- Seals the seam of a wall-mounted sensor case against 1 m of water for 30 minutes, and is reused when the battery is changed.
- Datum: centre of the case, in the seam's plane, mm.
- Groove in the base: 2 wide, 2.8 deep. Its centre line is a barrel shape 61 x 84, with side radii of 208 and 158 and corners of 13. It swerves inwards round four screws at X ±23.5, Y ±36.2, at 3.3 from their axes, with blends of 2.5.
- Tongue on the cover: 1 wide, enters the groove by 1.1 when the case is shut. The case's rims meet, so it goes no further.
- The base is handled upside down with the gasket in place.
- -20 to 60 °C, for eight years.
- 30,000 a year.

The shut groove leaves 1.7 mm of height under the tongue. A cord 2.4 mm high is squeezed by 0.7 mm, or 29%, which leaves something in hand for a case that bows between its screws.

An oval section, 1.6 mm wide, gives that height in a 2 mm groove and still has room to bulge. Its area is 3.3 mm², against 4.5 mm² in the groove beside and below the tongue: 73% full.

Soft silicone, 30 Shore A, keeps the closing force low and stays elastic in the cold. The ring is pressed in its final shape, because a straight cord would have a joint and would not stay in the tight bends round the screws. The flash line runs along the sides, off the sealing faces.

Sixteen small nibs, 2.3 mm across, are 0.15 mm too wide for the groove on each side. They hold the gasket in when the base is turned over.

CAD program (CadQuery, mm):

```python
"""Gasket, drawn free. Z = 0 is its mid-height, which lies 1.6 below the seam when it rests on the groove's floor."""

import math
import cadquery as cq

WIDTH = 65
HEIGHT = 88
SIDE_R = 210
END_R = 160
CORNER_R = 15
SEAL_INSET, SEAL_ROUND_SCREW, SEAL_BEND = 2, 3.3, 2.5
CORD_W = 1.6
CORD_H = 2.4
NIBS, NIB_D, NIB_H = 16, 2.3, 0.6  # they keep the gasket in its groove when the base is off
SCREW_X = 23.5
SCREW_Y = 36.2


def meet(c1, r1, c2, r2):
    """Where two circles cross, on the left of the line from c1 to c2."""
    d = (c2 - c1).Length
    u = (c2 - c1).normalized()
    a = (r1**2 - r2**2 + d**2) / (2 * d)
    return c1 + u * a + cq.Vector(-u.y, u.x) * math.sqrt(r1**2 - a**2)


def toward(centre, point, radius):
    """The point of a circle that lies in the direction of another point."""
    return centre + (point - centre).normalized() * radius


def seal_line():
    """The gasket's centre line: the case's barrel outline, set in and led round the screws."""
    w, h = WIDTH / 2 - SEAL_INSET, HEIGHT / 2 - SEAL_INSET
    side_r, end_r, corner_r = SIDE_R - SEAL_INSET, END_R - SEAL_INSET, CORNER_R - SEAL_INSET
    side, end = cq.Vector(w - side_r, 0), cq.Vector(0, h - end_r)
    screw = cq.Vector(SCREW_X, SCREW_Y)
    corner = meet(side, side_r - corner_r, end, end_r - corner_r)

    # centres of the bends on either side of the screw
    bend_in = corner_r - SEAL_BEND
    bend_out = SEAL_ROUND_SCREW + SEAL_BEND
    bend1 = meet(screw, bend_out, corner, bend_in)
    bend2 = meet(corner, bend_in, screw, bend_out)

    # one corner, counterclockwise: ends and middles of its five arcs
    ends = [
        toward(side, corner, side_r),
        toward(corner, bend1, corner_r),
        toward(screw, bend1, SEAL_ROUND_SCREW),
        toward(screw, bend2, SEAL_ROUND_SCREW),
        toward(corner, bend2, corner_r),
        toward(end, corner, end_r),
    ]
    arcs = [
        (corner, corner_r),
        (bend1, SEAL_BEND),
        (screw, SEAL_ROUND_SCREW),
        (bend2, SEAL_BEND),
        (corner, corner_r),
    ]
    quarter = [ends[0]]
    for (centre, radius), a, b in zip(arcs, ends, ends[1:]):
        quarter += [toward(centre, (a + b) * 0.5, radius), b]

    # all four corners, with the middles of the long arcs between them
    points = [(p.x, p.y) for p in quarter] + [(0, h)]
    points += [(-p.x, p.y) for p in reversed(quarter)] + [(-w, 0)]
    points += [(-p.x, -p.y) for p in quarter] + [(0, -h)]
    points += [(p.x, -p.y) for p in reversed(quarter)] + [(w, 0)]

    # the line starts where the second bend runs out into the corner
    points = points[8:] + points[:9]
    line = cq.Workplane("XY").moveTo(*points[0])
    for middle, stop in zip(points[1::2], points[2::2]):
        line = line.threePointArc(middle, stop)
    return line.close()


path = seal_line()
wire = path.val()

cord = (
    cq.Workplane(cq.Plane(origin=wire.positionAt(0), xDir=(0, 0, 1), normal=wire.tangentAt(0)))
    .slot2D(CORD_H, CORD_W)
    .sweep(path, transition="transformed")
)
nibs = (
    cq.Workplane("XY")
    .pushPoints([wire.positionAt((n + 0.5) / NIBS) for n in range(NIBS)])
    .cylinder(NIB_H, NIB_D / 2)
)

result = cord.union(nibs)
```
